The left and right landing legs of a 299 kg drone must be tied together, once at the front and once at the rear. At the height of the tie each leg's axis is 258.5 mm from the centreline. The legs are round, 35 mm across, and lean 15 degrees inward toward the top. A two-part clamp on each leg reaches 134 mm inward and grips whatever you design in a horizontal 35 mm bore, which begins 24 mm from the leg's axis.

Standing full, each foot pushes up with 733 N, 154 mm outboard of the tie. That is a moment of 113 N m. Each clamp also carries a quarter of the tank's liquid, 370 N, on a pad 111.5 mm inward of the leg's axis, which bends the tie the same way with another 41 N m. Assume the tie takes all of both, 154 N m, and twice as much in a hard landing. Mud, fertiliser and stones. 1,000 a year.

The clamps want a round 35 mm bar, and nothing else touches it, so a plain length of tube will do. No holes, no end fittings: the clamps hold it by friction over about 110 mm at each end.

The wall is the real choice. With 2.5 mm the section modulus is 1,940 mm³, and the landing moment of 308 N m gives 159 MPa. With 1 mm it would be 349 MPa, well past the 240 MPa or so at which 6061-T6 yields, and the clamps could crush it. So 2.5 mm in 6061-T6.

I saw it to 468 mm. Each end then stops 24.5 mm from the leg's axis. The leg leans toward it at the top, where a gap of just under 2 mm remains, so the tube can't ride on the leg before the clamps close. Powder coating takes the stones and fertiliser.

CAD program (CadQuery, mm):

```python
"""Cross tube, drawn upright: its axis is Z, and the origin is the middle of its length, on the drone's centreline."""

import math
import cadquery as cq


def tan(degrees):
    return math.tan(math.radians(degrees))


ARM_Z = 882
FRAME_LOW = -52
LEG_D = 35
LEG_WALL = 2.5
LEG_X = 195
SPLAY = 15
LEG_TOP = ARM_Z + FRAME_LOW
CROSS_Z = 593
CROSS_GAP = 24


def leg_x(z):
    return LEG_X + (LEG_TOP - z) * tan(SPLAY)


CROSS_HALF = leg_x(CROSS_Z) - CROSS_GAP - 0.5
bore = LEG_D - 2 * LEG_WALL

result = cq.Workplane("XY").circle(LEG_D / 2).circle(bore / 2).extrude(CROSS_HALF, both=True)
```
